A small motor lifts a toy's camera through a worm, and the camera must stay up when the motor is off. Please design the worm.

Measure along its axis from the wheel's centre, positive toward the motor. The wheel has 24 straight teeth, module 0.5, 20°, and is 1.5 mm wide. Its centre is 9 mm to the side. One motor turn moves it by one tooth.

The motor's knurled shaft is 1 mm thick. Its tip is at +2.6 mm, and it comes through a wall that starts at +6.9 mm. Nothing else carries the worm. It turns in a tunnel of 7.6 mm that is closed at −3.8 mm.

Speed is 9,000 rpm. The wheel pushes back with about 0.3 N along the axis. Greased, indoors. 100,000 a year, one per toy.

One tooth a turn means a single start, with a lead of π × 0.5 = 1.57 mm. The wheel's pitch radius is 6 mm, so the worm's is 3 mm. The lead angle is then atan(1.57 / 18.85) = 4.8°. The wheel cannot drive it back if friction exceeds about 0.08, which greased acetal should give.

Acetal also allows moulding, with the mould parted along the axis. I widen the groove by 0.05 mm a side, so that the wheel's straight teeth can pass.

The thread is 6.4 mm long, from −3.0 to +3.4 mm, and 7 mm across, which leaves 0.3 mm in the tunnel. A 3.4 mm hub extends it to +6.6 mm. The blind bore is 0.97 mm across and 4 mm deep, and the shaft presses in to its floor.

The free end is cored with a 2 mm hole to avoid a thick middle. A 1 mm web separates the two holes.

The model, in build123d:

```python
"""Worm. Single start, right hand; its lead angle of 4.8 degrees holds the camera up. z = 0 is at the wheel, where a crest points to +x."""

import math
from build123d import *

MODULE = 0.5
PINION = 8
DEDENDUM = 1.35
PIN_D = 1
LEAD_IN = 0.3
PIN_PRESS = 0.015
ARM_FOOT = (13, 37)
SECTOR, CLUTCH_WHEEL, MESH_ANGLE, WORM_D, WORM_Y = 32, 28, -75, 6, (21.6, 28, 31.2)
WORM_NOSE_D = 2.6
CLUTCH = tuple(a + MODULE * (SECTOR + PINION) / 2 * f(math.radians(MESH_ANGLE)) for a, f in zip(ARM_FOOT, (math.cos, math.sin)))
WORM_GEAR = (CLUTCH[0] + MODULE * (CLUTCH_WHEEL + PINION) / 2, CLUTCH[1])
LIFT_MOTOR_Y = 32.7
LIFT_SHAFT = 5.5


def slope(degrees):
    return math.tan(math.radians(degrees))


def rod(a, b, d):
    """A cylinder from point a to point b."""
    way = Vector(b) - Vector(a)
    return Solid.make_cylinder(d / 2, way.length, Plane(a, z_dir=way))


def bore(a, b, d):
    """A hole from a to b, with a lead-in at a."""
    return rod(a, b, d).fuse(Solid.make_cone(d / 2 + LEAD_IN, d / 2, LEAD_IN, Plane(a, z_dir=Vector(b) - Vector(a))))


def turned(profile):
    with BuildPart() as part:
        with BuildSketch(Plane.XZ):
            Polygon(*profile, align=None)
        revolve(axis=Axis.Z)
    return part.part


lead, r = math.pi * MODULE, WORM_D / 2
start, end, hub, floor = (y - WORM_GEAR[0] for y in (*WORM_Y, LIFT_MOTOR_Y - LIFT_SHAFT))
root, gap = r - DEDENDUM * MODULE, lead / 4 + 0.05  # the groove is widened for the wheel's straight teeth
with BuildPart() as groove:
    with BuildSketch(Plane.XZ) as section:
        Polygon(*[(x, lead / 2 + side * (gap + (x - r) * slope(20))) for x, side in ((root, -1), (r + 0.55, -1), (r + 0.55, 1), (root, 1))], align=None)
    sweep(section.sketch, Edge.make_helix(lead, lead, r, (0, 0, lead / 2)), is_frenet=True)
with BuildPart() as part:
    add(turned([(0, start), (WORM_NOSE_D / 2, start), (r + MODULE, start + 0.2), (r + MODULE, end), (0, end)]))  # the nose is coned, for draft
    for k in range(-4, 3):
        add(groove.part.moved(Pos(0, 0, k * lead)), mode=Mode.SUBTRACT)
    add(rod((0, 0, end), (0, 0, hub), 3.4))
    add([rod((0, 0, start), (0, 0, floor - 1), 2), bore((0, 0, hub), (0, 0, floor), PIN_D - 2 * PIN_PRESS)], mode=Mode.SUBTRACT)

result = part.part
```
